The fastest shaft of a clockwork movement, a hardened steel worm turning at 1,600 rpm, needs a bearing at its plain end. Its ground pivot is 1.2 mm in diameter, ends in a 0.4 mm chamfer and reaches 2.0 mm from the inner face of an upright brass bracket, itself 2 mm thick with a 4.0 mm bore; thrust is taken at the other end. The side load stays below 1 N. It gets clock oil at assembly and then runs for 2,000 windings, some 5.6 million turns. 300 a year are built.

Millions of turns on one drop of oil call for bronze against the hardened pivot, with a store for the oil. The speed is only π × 1.2 × 1,600 / 60 = 100 mm/s and the pressure about half a megapascal, so a plain bush will do. It's turned from phosphor bronze bar.

The body is 4.03 mm across, a press fit in the bracket, with a 0.3 mm chamfer to start it. A 5 mm flange, 0.8 mm thick, stops it on the outer face and sets its depth.

The bore is 1.3 mm, which gives the pivot 0.1 mm of play. A countersink, 2.5 mm wide at the outer face and 0.6 mm deep, holds the oil. It leaves 2.2 mm of bore, more than the pivot's 2.0 mm reach, so the pivot is still carried on all the 1.6 mm that its end chamfer leaves at full diameter.

CAD program (FreeCAD, mm):

```python
"""Worm bush."""

import FreeCAD as App
import Part
from FreeCAD import Vector

COCK_T = 2
COCK_BORE = 4
LEAD_IN = 0.3


def stepped(z, steps, bore=0, edge=0.2, lead=0):
    """The half section of a turned piece that rises from z in steps (diameter, up to z), with broken edges; lead: a larger chamfer at both ends."""
    radii, points = [0, *[d / 2 for d, _ in steps], 0], [(bore / 2, z)]
    for (d, top), below, above in zip(steps, radii, radii[2:]):
        r, (low, high) = d / 2, [edge if beside else max(edge, lead) for beside in (below, above)]
        points += [(r - low, z), (r, z + low)] if r > below + low + 0.01 else [(r, z)]
        points += [(r, top - high), (r - high, top)] if r > above + high + 0.01 else [(r, top)]
        z = top
    return points + [(bore / 2, z)]


def half(profile):
    points = [Vector(x, 0, z) for x, z in profile]
    return Part.Face(Part.makePolygon(points + points[:1]))


def mouth(at, along, d, lead=LEAD_IN):
    """The countersink that leads into a hole."""
    return Part.makeCone(d / 2 + lead, 0, d / 2 + lead, at, along)


WORM_BEARING = 1.3
WORM_BUSH, OIL_SINK = stepped(0, [(COCK_BORE + 0.03, COCK_T), (5, COCK_T + 0.8)], WORM_BEARING, LEAD_IN), 0.6

bush = half(WORM_BUSH).revolve(Vector(0, 0, 0), Vector(0, 0, 1), 360)
bush = bush.cut(mouth(Vector(0, 0, WORM_BUSH[-1][1]), Vector(0, 0, -1), WORM_BEARING, OIL_SINK))

result = bush
Part.show(result)
```
